After a fuse link has been filled with vibrated quartz sand, the filling hole in its lower end plate has to be shut for good, against a short burst of internal pressure when the link blows. The hole is 5.5 mm in a plate 2 mm thick, with its outer edge broken by 0.35 mm; measured inwards from the plate's outer face, a live brass strap crosses behind the hole at 4.45 mm, and round it a 0.5 mm gasket against the plate leaves a 6.1 mm hole, and the body beyond that a 7 mm bore. Only the outside can be reached at this stage, the plate may get as hot as 110 °C, and 200,000 closures are used in a year.

Each MPa inside pushes on the 5.5 mm hole with about 24 N, so a press fit alone is a poor lock. A thin drawn cap can be spread behind the plate from the outside, which a solid plug cannot.

It is brass, 0.35 mm thick, drawn to 5.56 mm outside for a 0.06 mm press fit. A 6.8 mm flange stops it on the outer face. Once it is home, a tool inside the cap rolls out a bead just behind the plate, 6 mm across and so clear of the gasket, and flange and bead then grip the 2 mm sheet between them.

The cap is 4.4 mm high over its flange. That gives the bead a straight wall to form in and puts the closed floor 4.05 mm inside the outer face, 0.4 mm short of the strap.

CAD program (build123d, mm):

```python
"""Fill plug as set, with its bead rolled out. The flange's top is z = 0, the plate's outer face z = -0.35, and -Z points into the link."""

from build123d import *

PLATE_T = 2
PORT_D = 5.5
CUP_T, CUP_R, CUP_FIT = 0.35, 0.3, 0.06  # wall, bend radius and interference of the drawn pieces
CUP_D, CUP_FLANGE, FILL_PLUG_H = PORT_D + CUP_FIT, 6.8, 4.4
WIRE_HOLE, FUNNEL_R, FUNNEL_H = 0.3, 0.9, 0.2  # for a pierced floor; not used in this closed cap
BEAD_OUT, BEAD_W = 0.25, 1.2
d = CUP_D
height = FILL_PLUG_H
flange = CUP_FLANGE
hole = 0
beaded = True
funnel = False

wall, floor, rim, behind = (d - CUP_T) / 2, CUP_T / 2 - height, -CUP_T / 2, -CUP_T - PLATE_T
middle = [(hole / 2, floor - FUNNEL_H), (WIRE_HOLE, floor - FUNNEL_H), (FUNNEL_R, floor)] if funnel else [(hole / 2, floor)]
bead = [(wall, behind - BEAD_W), (wall + BEAD_OUT, behind - BEAD_W / 2), (wall, behind)] if beaded else []
with BuildPart() as cup:
    with BuildSketch(Plane.XZ):
        with BuildLine():
            FilletPolyline(*middle, (wall, floor), *bead, (wall, rim), (flange / 2, rim), radius=CUP_R + CUP_T / 2)
        trace(line_width=CUP_T)
    revolve()

result = cup.part
```
